Small gear for a robot's pan-tilt camera; the same piece must serve both axes, so 240 a year. Datum: the stepper's mounting face.

The shaft is 5 mm and ends at 10 mm. From 4 mm on it has two flats, 3 mm apart. It gives up to 0.034 N m. On pan it drives a 48-tooth wheel at 36 mm centres, whose teeth lie from 4.5 to 11 mm. On tilt it drives a 40-tooth wheel at 32 mm centres, teeth from 5.4 to 9.5 mm, and a cheek stands at 11 mm. Both wheels are module 1, 20°, printed, with teeth thinned by 0.2 mm.

The tilt stepper is lowered in with its gear already on, held 1.7 mm off a 3 mm wall. The shaft passes a slot 7.8 mm wide in that wall. It runs dry, slowly and quietly.

Both centre distances call for 24 teeth at module 1. The load is tiny: 0.034 N m at a 12 mm radius is 2.8 N, about 2 MPa at a tooth's root. Printed PA12 is enough, runs dry and needs no tool.

The teeth are 0.2 mm thinner than standard. With the wheels' 0.2 mm that makes 0.4 mm of backlash, which by itself would let the centres come 0.55 mm too close. But the tips stand only 0.25 mm off the roots, so as drawn the gears bind at 0.25 mm, and printed centres can be out by 0.3 mm. Before it is made, this gear's tip radius must come down from 13 to 12.7 mm and its root radius from 10.75 to 10.45 mm; that gives the full 0.55 mm on both axes. The price is about 1° of play at the camera.

A hub of 7.4 mm, 1.7 mm long, seats where the flats begin. While the tilt stepper is lowered, the hub dips into the wall's slot and the teeth stay outside it. The teeth are 4.3 mm wide, so the piece ends flush with the shaft, 1 mm short of the cheek. The bore is 5.2 mm with flats 3.2 mm apart, which leaves room for glue.

The part in CadQuery (millimetres):

```python
"""Pinion. z = 0 is the end face of its hub, 4 mm out from the stepper's mounting face; the teeth lie further out."""

import math
import cadquery as cq

MODULUS = 1
PINION_TEETH = 24
BACKLASH = 0.4
PINION_W = 4.3
PINION_HUB = (7.4, 1.7)


def polar(radius, degrees):
    return (radius * math.cos(math.radians(degrees)), radius * math.sin(math.radians(degrees)))


def gear(teeth, phase=0):
    """An involute wheel, 20 degrees; its first tooth lies this many pitches from x."""
    pitch = MODULUS * teeth / 2
    base, root, tip = pitch * math.cos(math.radians(20)), pitch - 1.25 * MODULUS, pitch + MODULUS

    def half_angle(r):
        roll = [math.tan(a) - a for a in (math.radians(20), math.acos(base / max(r, base)))]
        return math.degrees((math.pi * MODULUS - BACKLASH) / 4 / pitch + roll[0] - roll[1])

    radii = [root + (tip - root) * k / 4 for k in range(5)]

    def flank(k, side):
        return [polar(r, (k + phase) * 360 / teeth + side * half_angle(r)) for r in radii]

    wheel = cq.Workplane("XY").moveTo(*flank(0, -1)[0])
    for k in range(teeth):
        rise, fall, following = flank(k, -1), flank(k, 1), flank(k + 1, -1)
        wheel = (
            wheel.spline(rise[1:], includeCurrent=True)
            .lineTo(*fall[-1])
            .spline(fall[-2::-1], includeCurrent=True)
        )
        if k < teeth - 1:
            wheel = wheel.lineTo(*following[0])
    return wheel.close()


hub = cq.Workplane("XY").circle(PINION_HUB[0] / 2).extrude(PINION_HUB[1])
wheel = gear(PINION_TEETH, 0.5).extrude(PINION_W).translate((0, 0, PINION_HUB[1]))

# the stepper's shaft, 5 mm with two flats
shaft_r, flat = 2.6, 3.2 / 2
corner = math.sqrt(shaft_r**2 - flat**2)
shaft = (
    cq.Workplane("XY")
    .moveTo(corner, -flat)
    .threePointArc((shaft_r, 0), (corner, flat))
    .lineTo(-corner, flat)
    .threePointArc((-shaft_r, 0), (-corner, -flat))
    .close()
    .extrude(PINION_HUB[1] + PINION_W)
)

result = hub.union(wheel).cut(shaft)
```
